When a battery pack is unlatched, a sprung plunger must push it forward off its contacts. Design the plunger.

- Datum: the rear face of the latched pack, on the plunger's axis. Distances run backward from it.
- The plunger touches the pack at 0, follows it 9 mm forward, then stops by itself.
- While latching, the pack moves 1.5 mm backward past the datum. The plunger must allow this and stop before 2 mm.
- A channel 6.8 mm wide starts at 3.3 mm. Two guide walls, each 2 mm thick with a 4.3 mm hole, cover 17 to 19 mm and 23 to 25 mm. Behind them a space 8 mm across, on the plunger's axis, is free to 40 mm.
- The coil spring is 6 mm outside and 4.8 mm inside. It bears on the wall at 17 mm and pushes with up to 11 N.
- Dry and dusty; thousands of strokes.
- 8,000 a year.

The shape is a headed pin, so I cold-head it from C10C steel and zinc plate it by 5 µm. At 8,000 a year this wastes less metal than turning the head from bar.

The stem is 4 mm, running with 0.3 mm of play in both guide holes and inside the spring's 4.8 mm bore. The head is 8 mm across and 1.5 mm thick. It presses on the pack, carries the spring behind it, and is too wide for the 6.8 mm channel. It therefore lands on the channel's end after 3.3 - 1.5 = 1.8 mm of backward travel, just beyond the pack's 1.5 mm.

For the forward stop I cut a groove 3.2 mm across and 0.65 mm wide for a standard 0.6 mm E-clip. It starts 34 mm from the head's face, so the clip meets the rear guide wall at 25 mm after exactly 9 mm. A clip also lets the pin be threaded through the walls first. The stem ends at 36.4 mm with a chamfer to lead it in.

The model, in OpenSCAD:

```openscad
// Ejector. The head's face is z = 0, the datum while the pack is latched, and z runs backward.
//
// PACK_REAR and EJECT_GUIDE are measured from the rear guide wall's back face, 25 mm behind the datum.

$fn = 96;

PACK_REAR = -25;
EJECT_D = 4;
EJECT_HEAD = [8, 1.5];
EJECT_GUIDE = [-8, 0];
EJECT_THROW = 9;
CLIP_GROOVE = 3.2;  // for a DIN 6799 clip
CLIP_T = 0.6;

EJECT_CLIP = EJECT_GUIDE[1] + EJECT_THROW - PACK_REAR;
EJECTOR = [
    [0, 0],
    [EJECT_HEAD[0] / 2 - 0.3, 0],
    [EJECT_HEAD[0] / 2, 0.3],
    [EJECT_HEAD[0] / 2, EJECT_HEAD[1]],
    [EJECT_D / 2, EJECT_HEAD[1]],
    [EJECT_D / 2, EJECT_CLIP + 2],
    [EJECT_D / 2 - 0.4, EJECT_CLIP + 2.4],
    [0, EJECT_CLIP + 2.4]
];

eps = 0.01;

module groove() {
    translate([0, 0, EJECT_CLIP])
        difference() {
            cylinder(r = 3, h = CLIP_T + 0.05);
            translate([0, 0, -eps])
                cylinder(d = CLIP_GROOVE, h = CLIP_T + 0.05 + 2 * eps);
        }
}

difference() {
    rotate_extrude()
        polygon(EJECTOR);
    groove();
}
```
